A robot's forearm consists of two of these, 18 mm apart. Take the elbow axis as datum: the wrist axis is 138 mm forward, and a drive pin, M3, is 40 mm to the rear and 4° above the line through both axes. Elbow and wrist turn on M4 screws that enter from outside through a ball bearing's inner ring and must hold in this part, because the inside is hard to reach. The drive can put 1.08 N·m into the forearm, and the load at the wrist is about 1.5 N. For the parcel, nothing may be longer than 220 mm. Pupils will assemble it. With two in each robot, that makes 3,000 a year.

Wrist, elbow and drive pin go into one flat plate, so no joint has to carry the drive's torque. It is 190 mm long, within the parcel, and laser-cut from 2 mm 6061-T6. The outline has no left or right hand, so one design serves both sides.

The two axle holes are drilled and tapped M4, so the screws are driven from outside. Two millimetres hold just under three turns of thread, so tightening is limited to 1.2 N·m, about half of what would strip them. That limit has to be in the pupils' instructions.

Three 3.2 mm holes take pillars between the plates. The rearmost is at the drive pin, so the pin's pull reaches both plates: 1.08 / 0.04 = 27 N square to the tail. Three windows of 20.5 × 5.5 mm lighten the plate.

The model, in FreeCAD:

```python
"""Forearm plate. The origin is the elbow; the tail points along +x."""

import math
import FreeCAD as App
import Part
from FreeCAD import Vector

T = 2.0
CORNER_R = 1.5
CLEAR = {2: 2.2, 3: 3.2, 4: 4.4}
FOREARM = 138
CRANK = 40
TAIL_ANGLE = 4
EYE_R = 5.5
TAIL = (CRANK * math.cos(math.radians(TAIL_ANGLE)), CRANK * math.sin(math.radians(TAIL_ANGLE)))
FOREARM_OUTLINE = [(-FOREARM, 0, 6.5), (-45, 2.5), (-24, 2.5), (0, 0, 7), (18.5, 0.5), (27, 0.5), (*TAIL, EYE_R), (24.5, 13), (14.5, 21.5), (-33, 21.5)]
FOREARM_WINDOW = (20.5, 5.5)
FOREARM_WINDOWS = [(-113, 3.2, 7.5), (-86, 6.8, 7.5), (-11, 16, 0)]  # x, y, tilt
FOREARM_STANDOFFS = [(-68, 9), (-31, 15.5), TAIL]


def reach(origin, angle, distance):
    """The point at a distance from origin, in the direction of angle."""
    a = math.radians(angle)
    return Vector(origin[0] + distance * math.cos(a), origin[1] + distance * math.sin(a), 0)


def outline(nodes, corner=CORNER_R):
    """A sheet drawn counter-clockwise through corners (x, y) and tangent round the ends (x, y, radius)."""
    ring = [(*node, 0)[:3] for node in nodes]
    sides = []
    for a, b in zip(ring, ring[1:] + ring[:1]):
        heading = math.atan2(b[1] - a[1], b[0] - a[0]) + math.asin((a[2] - b[2]) / math.dist(a[:2], b[:2]))
        sides.append(math.degrees(heading) - 90)
    edges = []
    for k, (a, b) in enumerate(zip(ring, ring[1:] + ring[:1])):
        start = reach(a, sides[k], a[2])
        if a[2]:
            middle = sides[k - 1] + (sides[k] - sides[k - 1]) % 360 / 2
            edges.append(Part.Arc(reach(a, sides[k - 1], a[2]), reach(a, middle, a[2]), start).toShape())
        edges.append(Part.LineSegment(start, reach(b, sides[k], b[2])).toShape())
    sheet = Part.Face(Part.Wire(edges)).extrude(Vector(0, 0, T))
    corners = [Vector(*node, T / 2) for node in nodes if len(node) == 2]
    return sheet.makeFillet(corner, [e for e in sheet.Edges if any(e.CenterOfMass.distanceToPoint(c) < 0.01 for c in corners)])


def window(x, y, tilt):
    """A cutter for a rounded window, centred on (x, y)."""
    length, width = FOREARM_WINDOW
    box = Part.makeBox(length, width, T, Vector(-length / 2, -width / 2, 0))
    box = box.makeFillet(CORNER_R, [e for e in box.Edges if abs(e.CenterOfMass.z - T / 2) < 0.01])
    return box.transformed(App.Placement(Vector(x, y, 0), App.Rotation(Vector(0, 0, 1), tilt)).toMatrix())


def holes(points, d):
    """Cutters for through holes, square to the sheet."""
    return [Part.makeCylinder(d / 2, T, Vector(x, y, 0)) for x, y in points]


plate = outline(FOREARM_OUTLINE, 4)
plate = plate.cut([window(x, y, tilt) for x, y, tilt in FOREARM_WINDOWS])
plate = plate.cut(holes(FOREARM_STANDOFFS, CLEAR[3]))
plate = plate.cut(holes([(0, 0), (-FOREARM, 0)], 4))  # tapped for the axles; 1.2 N m at most, half of what strips the sheet

result = plate
Part.show(result)
```
